Last housing of a robot arm, Ø75 at most. z runs to the tool from where the last two wrist axes cross; angles from the socket.

- Wrist spigot Ø67, ending at z 56, radial M3 threads at z 51.55: ±15°, ±67.5°, ±112.5°, ±157.5°. A rubber band, 6.5 wide and 1.6 thick, covers them from z 48.3 and may stand 0.5 proud.
- Circuit board Ø61 at z 71.6; three M3, radius 26.3, 45°, 150°, 270°.
- Force sensor: hub Ø38 at z 77.6, four M5 at radius 16 from 45°, pilot Ø5, 3 mm dowel at radius 8.5, 45°. Its Ø63 ring stands 0.12 mm clear of this housing and lands on it when overloaded. Its gauge foil, a 5 mm wide cross from 0°, needs 1 mm behind; the flat tail passes at radius 7.5, 180°.
- Tool flange Ø63 with O-ring, in a Ø64 bore open at z 93.1.
- Socket M8x0.5, z 65.3.

Wrist peak 28 N m, crashes 54. IP54. 3,000 yearly.

Nearly everything here is round and on one axis, and 3,000 a year do not earn a die, so the housing is turned from 6061-T6 bar, then drilled and tapped.

A web, 4 mm thick, divides it. The sensor's hub is screwed to the front, with countersunk M5 heads behind, flush under the circuit board. The web's front face is turned flat in one cut, since the sensor's ring has to land on it evenly in a crash. Two channels, 7 mm wide and 1 mm deep, and a slot of 10 x 3 mm leave room for foil and tail.

The board rests on a ledge 2 mm behind the web, clear of the screw heads. At the wrist end a Ø73 collar takes eight countersunk screws and lets the band lie 1 mm inside the Ø75 skin. The body is Ø74.4. A milled flat, 12 mm wide, gives the socket a square seat, with 3.3 mm of wall for its thread.

CAD program (CadQuery, mm):

```python
"""Tool housing."""

from math import cos, radians, sin
import cadquery as cq

CLEAR = {3: 3.4, 4: 4.5, 5: 5.5}
SUNK_HEAD = {3: 6.72, 5: 11.2}  # ISO 10642
SMALL_R, SMALL_FLANGE_Z = 37.5, -56  # the wrist joint that drives this housing, from the same origin but with z away from the tool
BAND_T = 1
COLLAR_END = 48.3
COLLAR_W = 6.5
SPIGOT_R = 33.5
WRIST_HEAD = 5.5
WRIST_SINK = 0.1
COLLAR_R, WRIST_SCREW_AT = SMALL_R - BAND_T, COLLAR_END + COLLAR_W / 2
WRIST_SCREW_ANGLES = [side * angle for side in (1, -1) for angle in (15, 67.5, 112.5, 157.5)]  # one pair stands closer, so that the seam closes one way only
TOOL_R = 31.5
TOOL_NOSE, TOOL_CHAMFER, TOOL_GAP = 93.1, 2.5, 0.5
TOOL_SOCKET_Z, TOOL_FLAT, TOOL_FLAT_W = 65.3, 34.3, 12
TOOL_ROOM_R, TOOL_LEDGE, TOOL_LEDGE_R, TOOL_WEB, TOOL_WEB_T = 31, 71.6, 23, 73.6, 4
TOOL_BOARD_SCREW_R = 26.3
TOOL_BOARD_SCREWS = (45, 150, 270)
GAUGE_R, GAUGE_SLOT, CHANNEL_W, CHANNEL_DEPTH = 7.5, (10, 3), 7, 1  # room in the web for the gauge foil and its tail
SENSOR_Z = TOOL_WEB + TOOL_WEB_T
SENSOR_PILOT = 2.5
BLADE_AT = 20
HUB_SCREW_R = 16
HUB_SCREWS = (45, 135, 225, 315)
SENSOR_PIN = 3
SENSOR_PIN_PLAY = 0.03
HUB_PIN = (8.5, 45)


def polar(r, angle):
    return r * cos(radians(angle)), r * sin(radians(angle))


def collar_holes(z):
    """Countersunk holes round the collar of a screwed seam."""
    hole = (
        cq.Workplane("XZ", origin=(COLLAR_R - WRIST_SINK, 0, z))
        .polyline([(-5, 0), (-5, 1.6), (1.6 - WRIST_HEAD / 2, 1.6), (0.2, WRIST_HEAD / 2 + 0.2), (0.2, 0)])
        .close()
        .revolve(360, (0, 0, 0), (1, 0, 0))
    )
    return [hole.rotate((0, 0, 0), (0, 0, 1), a) for a in WRIST_SCREW_ANGLES]


def tool_housing_rows():
    shoulder, seat, bore = COLLAR_END + COLLAR_W, -SMALL_FLANGE_Z, TOOL_R + TOOL_GAP
    skin, pilot_chamfer = SMALL_R - 0.3, CHANNEL_DEPTH + 0.3
    return [
        (SPIGOT_R, COLLAR_END + 0.4), (SPIGOT_R + 0.4, COLLAR_END),
        (COLLAR_R, COLLAR_END), (COLLAR_R, shoulder),
        (skin - 0.4, shoulder), (skin, shoulder + 0.4),
        (skin, TOOL_NOSE - TOOL_CHAMFER), (skin - TOOL_CHAMFER, TOOL_NOSE),
        (bore + 0.5, TOOL_NOSE), (bore, TOOL_NOSE - 0.5),
        (bore, SENSOR_Z),
        (SENSOR_PILOT + pilot_chamfer, SENSOR_Z), (SENSOR_PILOT, SENSOR_Z - pilot_chamfer),
        (SENSOR_PILOT, TOOL_WEB), (TOOL_LEDGE_R, TOOL_WEB),
        (TOOL_LEDGE_R, TOOL_LEDGE), (TOOL_ROOM_R, TOOL_LEDGE),
        (TOOL_ROOM_R, seat + 0.4), (TOOL_ROOM_R + 0.4, seat),
        (SPIGOT_R, seat),
    ]


housing = cq.Workplane("XZ").polyline(tool_housing_rows()).close().revolve(360, (0, 0, 0), (0, 1, 0))
for hole in collar_holes(WRIST_SCREW_AT):
    housing = housing.cut(hole)

# flat and M8 x 0.5 thread of the tool socket
socket = cq.Workplane("YZ", origin=(TOOL_FLAT, 0, TOOL_SOCKET_Z))
housing = housing.cut(socket.rect(2 * SMALL_R, TOOL_FLAT_W).extrude(10))
housing = housing.cut(socket.circle(4).extrude(-6))

web_underside = cq.Workplane(cq.Plane(origin=(0, 0, TOOL_WEB), xDir=(1, 0, 0), normal=(0, 0, -1)))
housing = (
    housing.copyWorkplane(web_underside)
    .pushPoints([polar(HUB_SCREW_R, a) for a in HUB_SCREWS])
    .cskHole(CLEAR[5], SUNK_HEAD[5], 90, depth=TOOL_WEB_T)
)
housing = housing.cut(
    cq.Workplane("XY", origin=(0, 0, TOOL_LEDGE))
    .pushPoints([polar(TOOL_BOARD_SCREW_R, a) for a in TOOL_BOARD_SCREWS])
    .circle(1.5)
    .extrude(SENSOR_Z - TOOL_LEDGE)
)
for angle in (0, 90):
    housing = housing.cut(
        cq.Workplane("XY", origin=(0, 0, SENSOR_Z))
        .slot2D(2 * BLADE_AT + CHANNEL_W, CHANNEL_W, angle)
        .extrude(-CHANNEL_DEPTH)
    )
housing = housing.cut(
    cq.Workplane("XY", origin=(-GAUGE_R, 0, TOOL_WEB)).slot2D(*GAUGE_SLOT, 90).extrude(TOOL_WEB_T)
)
housing = housing.cut(
    cq.Workplane("XY", origin=(0, 0, TOOL_WEB))
    .center(*polar(*HUB_PIN))
    .circle((SENSOR_PIN + SENSOR_PIN_PLAY) / 2)
    .extrude(TOOL_WEB_T)
)

result = housing
```
